- Job: closes the rear end of a launch ramp's tubular rail and anchors the rubber launch cord that is stretched inside it.
- Datum: the cap's front face, which butts against a ring of 30 mm outside and 26.2 mm bore.
- A joining sleeve of 26 mm outside and 23 mm bore stands 35 mm into the cap. A 6 mm dog point crosses cap and sleeve from below, 18 mm behind the datum, to lock them.
- That screw's threaded saddle, 28 mm long and curved for a 30 mm tube, is bonded underneath, centred on the screw.
- The cord's terminal is 22 mm across and lies inside the sleeve. Its M6 stud, 16 mm long, points rearward and takes a 10 mm lock nut.
- The cord pulls forward with 740 N.
- A winch bracket's ring of 30.6 mm bore slides on from behind.
- Used outdoors on wet turf; 100 a year.

The cord pulls the cap against the ring ahead of it, so the cap works in compression and its cross screw only has to locate it. I turn it from 30 mm 6061-T6 bar and anodise it. The bar's own diameter matches the saddle and lets the winch's ring slide on, helped by a 1 mm chamfer at the rear.

The bore is 26.4 mm, which leaves the sleeve 0.2 mm all round. It ends 36 mm behind the front face, 1 mm deeper than the sleeve reaches, so the cap seats on the ring and not on the sleeve.

The end wall is 7 mm thick with a 6.4 mm hole for the stud. Under the 10 mm nut, 740 N shears it with only 740 / (π × 10 × 7) = 3.4 MPa. The stud's remaining 9 mm hold the nut. A 6.1 mm hole in one side passes the dog point. The whole cap is 43 mm long.

The part in FreeCAD (millimetres):

```python
"""Rail cap. Its rear face is at z = 0 and its front face, the datum, at z = 43; +y points down, to the cross screw."""

import FreeCAD as App
import Part
from FreeCAD import Vector

RAIL_D = 30
RAIL_WALL = 1.8
RAIL_BORE = RAIL_D - 2 * RAIL_WALL
SLEEVE_LAP = 35
RAIL_SCREW_AT = 18
RAIL_DOG = (6, 5.5)
RAIL_HOLE = RAIL_DOG[0] + 0.1
CAP_L = 43
CORD_HOLE = 6.4


def section(profile):
    """The half section (radius, z) of a turned piece, ready to revolve about z."""
    points = [Vector(r, 0, z) for r, z in profile]
    return Part.Face(Part.makePolygon(points + points[:1]))


def rail_cap_profile():
    r, b, floor = RAIL_D / 2, RAIL_BORE / 2, CAP_L - SLEEVE_LAP - 1
    return [(CORD_HOLE / 2, 0), (r - 1, 0), (r, 1), (r, CAP_L), (b + 0.5, CAP_L), (b, CAP_L - 0.5), (b, floor), (CORD_HOLE / 2, floor)]


part = section(rail_cap_profile()).revolve(Vector(0, 0, 0), Vector(0, 0, 1), 360)
part = part.cut(Part.makeCylinder(RAIL_HOLE / 2, RAIL_D, Vector(0, 0, CAP_L - RAIL_SCREW_AT), Vector(0, 1, 0)))

result = part
Part.show(result)
```
